- An air cylinder with 100 mm of stroke swings a picker's arm through this part. The swing must be settable from 90 down to 60 degrees, to either side, and the arm must stand upright whenever the cylinder is retracted.
- Datum: shaft axis, front face x 0, arm upright, z up.
- Shaft: 30 mm, x 0 to 48, key 8 × 7 × 32 standing 3 mm out of its underside.
- Cylinder: lower pivot at y 0, z −397, in the plane x 33.5. Retracted, its rod end's centre is 350.6 mm from that pivot.
- Rod end: bore 14, ball 19 wide, eye 34 across, held by an M14 bolt with a 21 mm hexagon head and two 2.5 mm washers.
- The column ends at x −3.
- Force: 982 N pushing, 881 N pulling.
- Number a year: 400.

A pin 50 mm out and 50 mm below the axis rises 100 mm in a quarter turn, which matches the stroke. Moved to about 84 mm out, the same stroke gives 60 degrees. Both places must lie 350.6 mm from the lower pivot, so the slot leans 11 degrees; a level slot would tilt the upright arm at each new setting. A mirrored slot serves the other side.

The slots sit in a bar 19 mm thick. A recess 9 mm deep and 21.6 wide keeps the bolt's head from turning, so one spanner sets the angle. With the pin right out, the bar sees 982 × 59 = 58 N m beside the hub; 40 × 19 mm there gives 11 MPa in bending.

Ductile iron stands the bolt's clamping and is sand cast with the hub in one piece. The keyway is broached. A 2 mm slit and an M8 pinch screw take the play out of the shaft's fit, which would otherwise knock at every reversal.

CAD program (CadQuery, mm):

```python
"""Crank."""

import math
import cadquery as cq

DRAFT, STOCK = 1.2, 2  # of the sand castings
BOTH = (-1, 1)
REAR_BEARING = (30, 62, 16)
CRANK_L = 48
CRANK_HALF = 25
CRANK_TOP = 40
BAR_T, BAR_W, BAR_END = 19, 40, 20  # the crank's slotted bar, and how far it runs on past the pin's outermost centre
ANGLE_PIN = (50, -50)
PIN_D = 14
PIN_RECESS = 9
PIN_SLIDE, SLOT_LEAN = (-2, 35), -11
PINCH_Z, SLIT = 27, 2
KEY = (8, 7, 32, 4)  # DIN 6885 A: width, height, length, depth in the shaft
KEY_RISE = 3.3  # DIN 6885 keyway in the hub


def outline(*corners):
    """A polygon through corners (x, y, radius)."""
    points = [c[:2] for c in corners]
    sketch = cq.Sketch().polygon([*points, points[0]])
    for x, y, r in corners:
        sketch = sketch.reset().vertices(cq.selectors.NearestToPointSelector((x, y, 0))).fillet(r)
    return sketch.reset()


def flanked(*corners):
    """Corners on the +x side, followed by their images on the -x side."""
    return [*corners, *((-x, y, r) for x, y, r in reversed(corners))]


CRANK_PARTING = BAR_T / 2
SLOT_WAY = (math.cos(math.radians(SLOT_LEAN)), math.sin(math.radians(SLOT_LEAN)))
BAR_HALF, BAR_TOP = round(ANGLE_PIN[0] + PIN_SLIDE[1] + BAR_END), ANGLE_PIN[1] + BAR_W / 2
BAR_LOW = round(ANGLE_PIN[1] + SLOT_WAY[1] * PIN_SLIDE[1] - BAR_W / 2)


def crank_casting():
    parting = (CRANK_PARTING, 0, 0)
    bar = outline(
        *flanked(
            (30, BAR_TOP - BAR_W, 40),
            (BAR_HALF, BAR_LOW, 16),
            (BAR_HALF, BAR_TOP - 7, 16),
            (CRANK_HALF, BAR_TOP, 8),
            (CRANK_HALF, CRANK_TOP, 4),
        )
    )
    hub = outline(*flanked((CRANK_HALF - 0.5, -CRANK_HALF, 12), (CRANK_HALF - 0.5, CRANK_TOP - 0.5, 4)))
    return (
        cq.Workplane("YZ", origin=parting)
        .placeSketch(bar)
        .extrude(CRANK_PARTING + STOCK, taper=DRAFT)
        .mirror("YZ", parting, union=True)
        .union(
            cq.Workplane("YZ", origin=parting)
            .placeSketch(hub)
            .extrude(CRANK_L - CRANK_PARTING + STOCK, taper=DRAFT)
        )
    )


def crank_slot(side, width, overrun, depth):
    """A round-ended slot in the bar, on one side of the hub."""
    middle = sum(PIN_SLIDE) / 2
    length = PIN_SLIDE[1] - PIN_SLIDE[0] + 2 * overrun + width
    return (
        cq.Workplane("YZ")
        .center(side * (ANGLE_PIN[0] + SLOT_WAY[0] * middle), ANGLE_PIN[1] + SLOT_WAY[1] * middle)
        .slot2D(length, width, side * SLOT_LEAN)
        .extrude(depth)
    )


def pinch_drill(y, d, depth):
    """A drilling for the pinch screw, from y towards -y."""
    return cq.Workplane("XZ", origin=(CRANK_L / 2, y, PINCH_Z)).circle(d / 2).extrude(depth)


PIN_SLOT, HEAD_SLOT = (PIN_D + 0.4, 0), (21.6, 4)  # width and overrun: for the M14 angle pin, and to keep its head from turning

bore = REAR_BEARING[0]
low = BAR_LOW - 5

# the casting, machined to length and to the bar's thickness
crank = (
    crank_casting()
    .intersect(
        cq.Workplane(origin=(0, 0, low)).box(CRANK_L, 240, 50 - low, centered=(False, True, False))
    )
    .cut(
        cq.Workplane(origin=(BAR_T, 0, low)).box(
            CRANK_L - BAR_T, 240, BAR_TOP + 3 - low, centered=(False, True, False)
        )
    )
)

# bore, keyway and slit
key_depth = bore / 2 + KEY_RISE
crank = (
    crank.cut(cq.Workplane("YZ").circle(bore / 2).extrude(CRANK_L))
    .cut(
        cq.Workplane(origin=(0, 0, -key_depth)).box(CRANK_L, KEY[0], key_depth, centered=(False, True, False))
    )
    .cut(cq.Workplane().box(CRANK_L, SLIT, CRANK_TOP, centered=(False, True, False)))
)

# slots for the angle pins and their heads
for side in BOTH:
    crank = crank.cut(crank_slot(side, *PIN_SLOT, BAR_T)).cut(crank_slot(side, *HEAD_SLOT, PIN_RECESS))

# pinch screw: seat, clearance hole and M8 thread
crank = (
    crank.cut(pinch_drill(CRANK_HALF + 1, 15, 4))
    .cut(pinch_drill(CRANK_HALF - 3, 9, CRANK_HALF - 3))
    .cut(pinch_drill(0, 8, CRANK_HALF + 1))
)

result = crank
```
